A heat exchanger's ratings must stay readable on its front for as long as it is in use.

- The surface is a flat, bare stainless steel cover, 77.8 mm wide. Heights are measured from its centre.
- Union nuts and spanners work above +40 mm, and a drain fitting begins at -51 mm. The label has to stay between them.
- The steel can reach 110 °C. The room is damp, and water may run down the front when pipes are opened.
- The text covers pressure, temperature, flow directions and the maker's details, and is read at arm's length.
- Nothing may pierce the cover, which closes a pressure vessel.
- 20,000 a year, for a low-priced product.

Paper would soften in the damp and a riveted plate would pierce the cover, so I choose self-adhesive polyester film. It takes print, and it withstands water and 110 °C with a suitable adhesive.

The size is 68 x 47 mm. That leaves 4.9 mm of bare steel at each side, enough to place it by hand without overhanging the edge, and it fits easily in the 91 mm of free height. The film is 0.1 mm thick and lies flat on the steel.

It is cut with a steel-rule die, a cheap tool for a plain outline. The corners have a 1.5 mm radius: the rule can be bent to it, and a round corner lifts less readily than a sharp one when the front is wiped.

The model, in build123d:

```python
"""Label. The origin is the middle of its back, which sits 9 mm above the cover's centre; y points up."""

from build123d import *

LABEL_W = 68
LABEL_H = 47
LABEL_R = 1.5
LABEL_T = 0.1

with BuildPart() as label:
    with BuildSketch():
        RectangleRounded(LABEL_W, LABEL_H, LABEL_R)
    extrude(amount=LABEL_T)

result = label.part
```
